- Backs the inner side of a friction pivot, so that a carriage's nose is clamped from both faces.
- Datum: inner face of the drawer's steel side, with the M4 pivot at y = 0 and forward as -y.
- Stack from that face inward: washer 1 mm, nose 1.9 mm, washer 1 mm. Washers are 12 mm across. The clamping springs and nut press from further in.
- The nose's farthest corner swings at a radius of 16.6 mm about the pivot, through 45 degrees.
- The drawer's side is flat for 12 mm of height, centred on the pivot line, and free ahead of the nose for fixing.
- Clamp force about 2.4 kN; this piece resists 2 N m of friction torque.
- The faces under the washers stay free of paint, as they also bond the drawer electrically to the carriage.
- Used on left and right sides: 10,000 a year.

The piece has to lie on the drawer's side, step over the nose and come back parallel to it. A joggled strip does that, spot welded at its long end.

The step is 3.9 mm, the sum of two washers and the nose, so the clamp closes on flat faces. The free end is left unsupported on purpose: it can flex the last tenths and let the springs load the washers. The joggle finishes about 18 mm ahead of the pivot, outside the nose's 16.6 mm swing.

An 11 mm width fits the 12 mm flat. In 1.9 mm DC01 the strip's edgewise modulus is 1.9 x 11² / 6 = 38 mm³, so 2 N m gives 52 MPa. The hole is 4.2 mm for the M4 screw.

The strip is symmetrical about its middle line, and one piece serves both sides. It is pierced and sheared from slit coil, joggled and tumbled, then welded and coated together with the drawer. Both faces are masked round the hole, where the washers bear: paint there would creep under the clamp and insulate the drawer.

CAD program (CadQuery, mm):

```python
"""Pivot plate."""

import math

import cadquery as cq

SHEET_R = 1.2
PIVOT_HOLE = 4.2
WASHER_T = 1
PIVOT_PLATE_W, PIVOT_PLATE_YS = 11, (-55, -19, 6)  # welded end, joggle and free end
CARRIAGE_T = 1.9

step, (end, joggle, tip) = CARRIAGE_T + 2 * WASHER_T, PIVOT_PLATE_YS
miter = CARRIAGE_T / 2 * math.tan(math.radians(22.5))  # the joggle runs at 45 degrees

# Corners of the two bends, on either side of the sheet
outer_1 = (0, joggle - step + miter)
inner_1 = (-CARRIAGE_T, joggle - step - miter)
inner_2 = (-step, joggle + miter)
outer_2 = (-step - CARRIAGE_T, joggle - miter)

plate = (
    cq.Workplane("XY")
    .polyline([
        (0, end), outer_1, inner_2, (-step, tip),
        (-step - CARRIAGE_T, tip), outer_2, inner_1, (-CARRIAGE_T, end),
    ])
    .close()
    .extrude(PIVOT_PLATE_W / 2, both=True)
)

for (x, y), r in (
    (inner_1, SHEET_R),
    (inner_2, SHEET_R),
    (outer_1, SHEET_R + CARRIAGE_T),
    (outer_2, SHEET_R + CARRIAGE_T),
):
    plate = plate.edges(cq.selectors.NearestToPointSelector((x, y, 0))).fillet(r)

pivot_hole = cq.Workplane("YZ").circle(PIVOT_HOLE / 2).extrude(-2 * step)

result = plate.cut(pivot_hole)
```
